We need the left side of a small outdoor nest box, 20,000 a year. Measure from its bottom front corner. A floor meets its inner face with pilots for 3 mm screws 12 mm up, at 33.75 and 63.75 mm back. A back wall fills the last 12 mm of the 98 mm depth, with pilots 92 mm back, at 25 and 115 mm up; all pilots are 18.5 mm deep. The roof board lies on top, its underside 132.5 mm up at the front and rising 12 degrees to the rear. The door's latch hooks onto a 2.5 mm screw in the front edge, 23.5 mm up and 6 mm outside the inner face, with 8.4 mm of its length in this part. A cat can put 40 N on the roof 20 mm ahead of this part, and the floor adds up to 20 N, 12 mm behind the front edge. Rain and frost all year.

The back wall carries this side, so the cat's load is a moment on that joint: (40 x 112 + 20 x 80) / 90 mm between the screws gives about 68 N across each 3 mm screw, or 74 N with its share of the weight, before any glue helps.

I use 12 mm pine. It puts the latch's screw in the middle of the front edge, with about 5 mm of wood on each side, and a 3 x 30 screw reaches 18 mm into the neighbours. The grain stands upright, so the latch's screw goes in across it and holds well.

The wall is crosscut from planed board with the top end at 12 degrees, and needs no routing. A jig drills four 3.2 mm holes, countersunk to 6 mm so that the heads lie flush and can be painted over. The latch's screw gets a 1.7 mm pilot, 10 mm deep, so that it doesn't split the edge.

The model, in FreeCAD:

```python
"""Left wall."""

from math import radians, tan
import FreeCAD as App
import Part
from FreeCAD import Vector

BOARD = 12
DEPTH = 98
FRONT_HEIGHT = 132.5
SLOPE = 12  # the roof's fall to the front
BACK_Y = DEPTH - BOARD
BACK_SCREW_Y, BACK_SCREW_Z = BACK_Y + BOARD / 2, (25, 115)
FLOOR_Z, FLOOR_GAP = 6, 0.5  # underside, and room at the back wall
FLOOR_DEPTH = BACK_Y - FLOOR_GAP - BOARD
FLOOR_Y = BOARD + FLOOR_DEPTH / 2
FLOOR_SCREW_Y = (-15, 15)  # from its middle
KEEPER_Z = 23.5
BODY_SCREW = (3, 30)
SCREW_HOLE = 3.2
BODY_SINK = 2 * BODY_SCREW[0]
LATCH_PILOT = (1.7, 10)
BODY_SCREWS = [(FLOOR_Y + y, FLOOR_Z + BOARD / 2) for y in FLOOR_SCREW_Y] + [(BACK_SCREW_Y, z) for z in BACK_SCREW_Z]


def wall_height(y):
    return FRONT_HEIGHT + y * tan(radians(SLOPE))


def wall_profile(front, rear=DEPTH, foot=0):
    return [(front, foot), (rear, foot), (rear, wall_height(rear)), (front, wall_height(front))]


def side_wall(front, side):
    """A side wall with the holes for the screws into floor and back wall."""
    points = [Vector(-BOARD / 2, y, z) for y, z in wall_profile(front)]
    wall = Part.Face(Part.makePolygon(points + points[:1])).extrude(Vector(BOARD, 0, 0))
    inward = Vector(-side, 0, 0)
    for y, z in BODY_SCREWS:
        outside = Vector(side * BOARD / 2, y, z)
        wall = wall.cut(Part.makeCylinder(SCREW_HOLE / 2, BOARD, outside, inward))
        wall = wall.cut(Part.makeCone(BODY_SINK / 2, 0, BODY_SINK / 2, outside, inward))
    return wall


wall = side_wall(0, -1).cut(
    Part.makeCylinder(LATCH_PILOT[0] / 2, LATCH_PILOT[1], Vector(0, 0, KEEPER_Z), Vector(0, 1, 0))
)

result = wall
Part.show(result)
```
